- Lower length of a picking robot's mast, 730 mm high, between the vehicle's frame and the upper mast.
- Datum: middle of its foot; x to the right, y to the rear, z up.
- Foot: a 4.76 steel plate with holes for M8 screws from below at x = ±31, y = ±31.
- Upper mast: aluminium, 1,270 long, 80 mm square, with two lands 16 wide at x = ±20 down its front for guide rails. It stands on the post; 4.76 joining plates lie on both flanks, with M6 screws at y = ±31, 20 and 60 below the joint.
- Front, bearing at y = -41.5: a brace (M6 at x = ±20, z = 63 and 233) and a bracket (M4 at x = ±20, z = 545).
- Rear: a cover, M4 at x = ±20, z = 603.
- Load: 70 N·m forward from an arm that picks 0.9 m ahead; it should droop well under 1 mm.
- 30 a year.

The post continues the upper mast, so I saw both from one extrusion. One die serves both, and their flanks line up under the joining plates.

The section is hollow, with metal where screws go. Solid corners carry a 6.8 mm port down the full length; at the foot the ports are tapped M8, 22 deep. The M6 threads for the joining plates go into the same corners from the sides. Behind the lands, and opposite them at the rear, the wall is at least 10 thick, enough for threads without nuts; elsewhere it is about 3.

Stiffness decides, not strength. With a second moment of about 2.0 million mm⁴, the post tilts by 70,000 x 730 / (69,000 x 2.0 million) = 0.37 mrad. That is about 0.33 mm at 0.9 m.

The lands stay as extruded, since only a brace and a bracket bear on them. All cross holes are drilled and tapped in one jig.

CAD program (CadQuery, mm):

```python
"""Mast post, drawn where it stands on the vehicle: the middle of its foot is at (0, 926, 157.21)."""

import math
import cadquery as cq

SIDES = (1, -1)

PITCH = {6: 1}
TAP_DRILL = {6: 5, 8: 6.8}
DRILL_POINT = 140
PLATE_5 = 4.76
PLATE_6 = 6.35
TUBE = 38.1
CASTOR_H = 108
FRAME_Z = CASTOR_H + PLATE_6
FRAME_TOP = FRAME_Z + TUBE
MAST_PLATE_TOP = FRAME_TOP + PLATE_5
CORE, CORE_WALL, CORE_Y, PORT, RIB_X, RIB_T = 80, 3, 926, 31, 20, 10
POST_LEN = 730
SPLICE_Z, SPLICE_THREAD = MAST_PLATE_TOP + POST_LEN, 17
CORE_FRONT = CORE_Y - CORE / 2
CORE_BACK = CORE_Y + CORE / 2
POST_SPLICE_SCREWS = [(PORT * side, -reach) for reach in (20, 60) for side in SIDES]
LAND_HALF, LAND_STOCK, LAND_PROUD = 8, 1.5, 0.5
LAND_FRONT = CORE_FRONT - LAND_STOCK
PORTS = [(PORT * i, PORT * j) for i in SIDES for j in SIDES]
GUSSET_SCREWS = [(RIB_X * side, z) for side in SIDES for z in (220, 390)]
COVER_BACK_SCREWS = [(RIB_X * side, 760) for side in SIDES]
BRACKET_Z = 716
BRACKET_SCREWS = [(RIB_X * side, BRACKET_Z - 14) for side in SIDES]
PORT_THREAD = 22


def tap(size, depth):
    """Blind thread, drilled three pitches deeper than it is tapped."""
    drill = TAP_DRILL[size] / 2
    drilled = depth + 3 * PITCH[size]
    point = drill / math.tan(math.radians(DRILL_POINT / 2))
    return (
        cq.Workplane("XZ")
        .polyline([(0, 0), (size / 2, 0), (size / 2, -depth), (drill, -depth), (drill, -drilled), (0, -drilled - point)])
        .close()
        .revolve(360, (0, 0), (0, 1))
        .val()
    )


def both_sides(corners):
    """An outline that is symmetric about x = 0, from its right half."""
    return corners + [(-x, y) for x, y in reversed(corners)]


def core_outline(stock=LAND_STOCK):
    face, land = LAND_PROUD - CORE / 2, -stock - CORE / 2
    return both_sides([
        (RIB_X - LAND_HALF, face), (RIB_X - LAND_HALF, land),
        (RIB_X + LAND_HALF, land), (RIB_X + LAND_HALF, face),
        (CORE / 2, face), (CORE / 2, CORE / 2),
    ])


def core_void():
    """The hollow of the extrusion: it leaves ribs behind the rails and metal round the four screw ports."""
    wall, rib, boss = CORE / 2 - CORE_WALL, CORE / 2 - RIB_T, PORT - 7
    quarter = [(wall, boss), (boss, boss), (boss, rib), (RIB_X - 13, rib), (RIB_X - 13, wall)]
    return both_sides([(x, -y) for x, y in reversed(quarter)] + quarter)


foot = cq.Workplane("XY", origin=(0, CORE_Y, MAST_PLATE_TOP))
front = cq.Workplane("XZ", origin=(0, LAND_FRONT, 0))
back = cq.Workplane("XZ", origin=(0, CORE_BACK, 0))

post = (
    foot.polyline(core_outline()).close()
    .polyline(core_void()).close()
    .pushPoints(PORTS).circle(TAP_DRILL[8] / 2)
    .extrude(POST_LEN)
)

# Splice threads in both sides of the top end
splice_tap = tap(6, SPLICE_THREAD)
for side in SIDES:
    splice = cq.Plane(origin=(side * CORE / 2, CORE_Y, SPLICE_Z), xDir=(0, side, 0), normal=(side, 0, 0))
    post = post.cut(
        cq.Workplane(splice)
        .pushPoints(POST_SPLICE_SCREWS)
        .eachpoint(lambda loc: splice_tap.moved(loc), useLocalCoordinates=True)
    )

# Threads through the front and back ribs
post = post.cut(front.pushPoints(GUSSET_SCREWS).circle(6 / 2).extrude(-(RIB_T + LAND_STOCK)))
post = post.cut(front.pushPoints(BRACKET_SCREWS).circle(4 / 2).extrude(-(RIB_T + LAND_STOCK)))
post = post.cut(back.pushPoints(COVER_BACK_SCREWS).circle(4 / 2).extrude(RIB_T))

# Threads in the foot of the screw ports
post = post.cut(foot.pushPoints(PORTS).circle(8 / 2).extrude(PORT_THREAD))

result = post
```
